Two upright aluminium cheeks form a drone's camera frame, and at their rear top corners something has to hold them apart and tie them together. That is this part.

Measured along its axis from the left cheek's inner face, the right cheek's inner face is at 13 mm. Each cheek is 1.5 mm thick there and ends in a rounded ear of 2 mm radius, centred on a 2.2 mm hole. The part shouldn't stand out past the ears. An M2 button screw, 6 mm long, comes in through each cheek. It will be undone for repairs.

In a crash the part may see up to 50 N along its axis on top of the screws' clamping. Number needed: 1,500 a year.

A round standoff does this with the least work: turned from 6061 bar, cut to 13 mm and tapped M2 at both ends.

The ears are 4 mm wide, so I take 3.5 mm diameter, which stays inside them all round. Outside the thread that leaves a wall of 0.75 mm. A crash load of 50 N on the 6.5 mm² of that ring is only 8 MPa, so stronger alloy would bring nothing.

A 6 mm screw through a 1.5 mm cheek reaches 4.5 mm in. The thread is 5.5 mm deep, so the screw clamps before it runs out of thread. The tapping drill goes 7 mm deep from each end. In a 13 mm part the two holes meet, which leaves a way out for chips. Chamfers of 0.2 mm take the burrs off the end faces, so that the cheeks seat flat.

The part in CadQuery (millimetres):

```python
"""Rear spacer."""

import cadquery as cq

M2 = 2
M2_TAP_DRILL = 1.6
BEAM_Y = (6.5, 8)
SPACER_D, SPACER_CHAMFER = 3.5, 0.2
SPACER_THREAD, SPACER_DRILL = 5.5, 7  # depths
length = 2 * BEAM_Y[0]

standoff = (
    cq.Workplane("XY")
    .circle(SPACER_D / 2)
    .extrude(length)
    .edges("%CIRCLE")
    .chamfer(SPACER_CHAMFER)
)
for end in (">Z", "<Z"):
    standoff = standoff.faces(end).workplane().hole(M2, SPACER_THREAD)
    standoff = standoff.faces(end).workplane().hole(M2_TAP_DRILL, SPACER_DRILL)

result = standoff
```
